An inductive sensor, M12×1 and 30 mm long, has to watch a lobe that turns about a robot arm's pivot. The part asked for holds it on the arm's flat steel side, which is 6 mm thick. The sensor's axis runs radially, 16 mm off that side, and its face stands 58 mm from the pivot's axis; the lobe sweeps out to 56 mm. A locknut, 18 mm across flats, secures it. Apart from shaking and dust there is hardly any load. Sixty arms are built a year.

All this has to do is keep a 2 mm sensing gap while the arm shakes. A small upright plate does it, laser-cut from S355 like the arm it is welded to.

The plate is 8 mm thick, so the fine thread has eight turns, and the sensor can be screwed in or out to set the gap before the locknut fixes it. Round the hole is an eye of 11 mm radius. That leaves 5 mm of steel outside the thread and backs the nut's corners. The eye's centre is 16 mm above the foot, so the nut clears the arm's side by more than 5 mm.

From the eye the flanks widen to a foot 24 mm long, for a short weld on each face. The thread is cut in a jig before welding.

The part in build123d (millimetres):

```python
"""Sensor tab."""

import math
from build123d import *

CUT = Mode.SUBTRACT


def polar(radius, degrees):
    return radius * math.cos(math.radians(degrees)), radius * math.sin(math.radians(degrees))


POST_T = 8
NARROW = 50
SENSOR_Y = 66


def belted(circles):
    """The outline that a belt takes round circles (x, y, r), listed anticlockwise; r = 0 is a corner."""
    normals = [math.degrees(math.atan2(b[1] - a[1], b[0] - a[0]) - math.acos((a[2] - b[2]) / math.dist(a[:2], b[:2])))
               for a, b in zip(circles, circles[1:] + circles[:1])]
    rim = lambda c, angle: Vector(c[:2]) + Vector(polar(c[2], angle))
    with BuildSketch() as s:
        with BuildLine():
            for k, c in enumerate(circles):
                come, go = normals[k - 1], normals[k]
                if c[2]:
                    ThreePointArc(rim(c, come), rim(c, come + (go - come) % 360 / 2), rim(c, go))
                Line(rim(c, go), rim(circles[(k + 1) % len(circles)], go))
        make_face()
    face = s.sketch.face()
    return face if face.normal_at().Z > 0 else -face


def pierce(points, diameter):
    """Round holes in the sketch that is being drawn."""
    with Locations(*points):
        Circle(diameter / 2, mode=CUT)


eye = SENSOR_Y - NARROW
with BuildPart() as p:
    with BuildSketch():
        add(belted([(-12, 0, 0), (12, 0, 0), (0, eye, 11)]))
        pierce([(0, eye)], 12)  # M12 x 1
    extrude(amount=POST_T)

result = p.part
```
